Between a robot's last joint and its tool, this part must bend measurably under up to 50 N and 10 N m in any direction, and survive 36 N m when the wrist's brake slips. Its underside, z = 0, rests on the sensor body from radius 22 outward, inside a 61 mm bore, and on the tool flange's 24 mm hub, which has an 8 mm pilot. The body offers six M3 threads at radius 26 (30°, 90° and so on) and 3 mm dowels there at 15° and 135°. The hub has six M3 threads at radius 8 (0°, 60° and so on) and dowels at radius 9 at 30°, 150° and 210°. For crashes, a ledge of the body lies 0.08 mm below z = 0 between radii 14 and 21.5. A circuit board on three M3 screws (radius 26; 0°, 120°, 240°) sits 3 mm above the part. Strain gauges are bonded on top. We build 3,000 a year.

Gauges need high strain without yield, so I choose 7075-T6, turned as a disc 5 mm thick with three milled windows. They leave a rim, a hub and three spokes 5 mm wide and 9 mm long.

A twist of 10 N m puts 10,000 / (3 × 16.5) = 202 N on each spoke. Over half its length that bends it with 909 N mm, or 44 MPa on a section modulus of 20.8 mm³. At 36 N m it is about 157 MPa. A tilt is harder on the spokes, since the one square to the tilting axis takes 10,000 / (1.5 × 16.5) = 404 N, twice as much. That makes 87 MPa at 10 N m and about 314 MPa at 36 N m, even with no help from the ledge, and still below the yield of about 500 MPa. Fillets of 2.6 mm ease the spokes' roots.

Between the spokes the hub carries three lugs out to radius 17.2. They overlap the ledge by about 3 mm and land on it when the tool is pulled or tilted too far.

The dowel holes have only 0.02 mm of play, so that the dowels take the twist and the screws only clamp. The rim screws' heads sit in counterbores 1.8 mm deep, which keeps them clear of the board's leads.

The model, in FreeCAD:

```python
"""Sensor flexure. Three spokes between rim and hub carry the tool, and the gauges on them read its load; in a crash the lugs land on the body's ledge"""

import FreeCAD as App
import Part
from FreeCAD import Vector
from math import cos, radians, sin, sqrt

CLEAR = {3: 3.4, 4: 4.5, 6: 6.6}
DOWEL = (3, 8)
DOWEL_PLAY = 0.02
LEAD = 0.4  # lead-in chamfer
BOND = 0.05
TOOL_HUB = 12
TOOL_PILOT = 4
SENSOR_BORE = 30.5
FLEXURE_T = 5
LUG_R, SPOKE_SLOT, WINDOW_FILLET, LUG_FILLET = 17.2, 5.5, 2.6, 0.6  # a lug stands out from the hub between each two spokes
RIM_SINK = (6.2, 1.8)  # the rim screws' heads lie sunk, 1.35 under the board's uncut leads
FLEXURE_RIM, SPOKE_W, SPOKES = 21, 5, (60, 180, 300)
RIM_CIRCLE, HUB_CIRCLE, RIM_SCREWS, BOARD_SCREWS = 26, 8, range(30, 360, 60), (0, 120, 240)
HUB_SCREWS = range(0, 360, 60)
HUB_DOWEL_R, HUB_DOWELS, RIM_DOWELS = 9, (30, 150, 210), (15, 135)  # they carry the torque, and fit in one position only


def polar(r, angle, z=0):
    return Vector(r * cos(radians(angle)), r * sin(radians(angle)), z)


def circle_of(r, angles, z=0):
    return [polar(r, a, z) for a in angles]


def arc(start, middle, end):
    return Part.Arc(start, middle, end).toShape()


def line(start, end):
    return Part.LineSegment(start, end).toShape()


def corner(y, r, dy, dr):
    """Fillet between the line at y and the circle r, its centre dy and dr away from them: end on the line, middle, end on the circle."""
    centre = Vector(sqrt((r + dr) ** 2 - (y + dy) ** 2), y + dy, 0)
    on_line = Vector(centre.x, y, 0)
    on_circle = centre * (r / (r + dr))
    middle = centre + (on_line + on_circle - centre * 2).normalize() * abs(dy)
    return on_line, middle, on_circle


def flexure_windows():
    # one window, between a spoke along x and the next at 120 degrees
    spoke, lug = SPOKE_W / 2, SPOKE_W / 2 + SPOKE_SLOT
    rim = corner(spoke, FLEXURE_RIM, WINDOW_FILLET, -WINDOW_FILLET)
    root = corner(spoke, TOOL_HUB, WINDOW_FILLET, WINDOW_FILLET)
    foot = corner(lug, TOOL_HUB, -WINDOW_FILLET, WINDOW_FILLET)
    tip = corner(lug, LUG_R, LUG_FILLET, -LUG_FILLET)
    half = [
        arc(*rim),
        line(rim[0], root[0]),
        arc(*root),
        arc(root[2], (root[2] + foot[2]).normalize() * TOOL_HUB, foot[2]),
        arc(*foot),
        line(foot[0], tip[0]),
        arc(*tip),
    ]
    across = polar(1, 150)  # normal of the window's plane of symmetry
    other_half = [e.mirror(Vector(0, 0, 0), across) for e in reversed(half)]
    lug_arc, rim_arc = (
        arc(p, polar(r, 60), p - across * (2 * p.dot(across)))
        for r, p in ((LUG_R, tip[2]), (FLEXURE_RIM, rim[2]))
    )
    wire = Part.Wire(half + [lug_arc] + other_half + [rim_arc])
    window = Part.Face(wire).extrude(Vector(0, 0, FLEXURE_T))
    return [window.rotated(Vector(0, 0, 0), Vector(0, 0, 1), a) for a in SPOKES]


def holes(radius, points):
    return [Part.makeCylinder(radius, FLEXURE_T + 2, p - Vector(0, 0, 1)) for p in points]


flexure = Part.makeCylinder(SENSOR_BORE - BOND, FLEXURE_T).cut(holes(TOOL_PILOT, [Vector(0, 0, 0)]))
flexure = flexure.makeChamfer(LEAD, [e for e in flexure.Edges if isinstance(e.Curve, Part.Circle)])

cuts = flexure_windows()
cuts += holes(CLEAR[3] / 2, circle_of(RIM_CIRCLE, RIM_SCREWS))
cuts += [
    Part.makeCylinder(RIM_SINK[0] / 2, RIM_SINK[1] + 1, p)
    for p in circle_of(RIM_CIRCLE, RIM_SCREWS, FLEXURE_T - RIM_SINK[1])
]
cuts += holes(CLEAR[3] / 2, circle_of(HUB_CIRCLE, HUB_SCREWS))
cuts += holes((DOWEL[0] + DOWEL_PLAY) / 2, circle_of(RIM_CIRCLE, RIM_DOWELS) + circle_of(HUB_DOWEL_R, HUB_DOWELS))
cuts += holes(3 / 2, circle_of(RIM_CIRCLE, BOARD_SCREWS))

result = flexure.cut(cuts).removeSplitter()
Part.show(result)
```
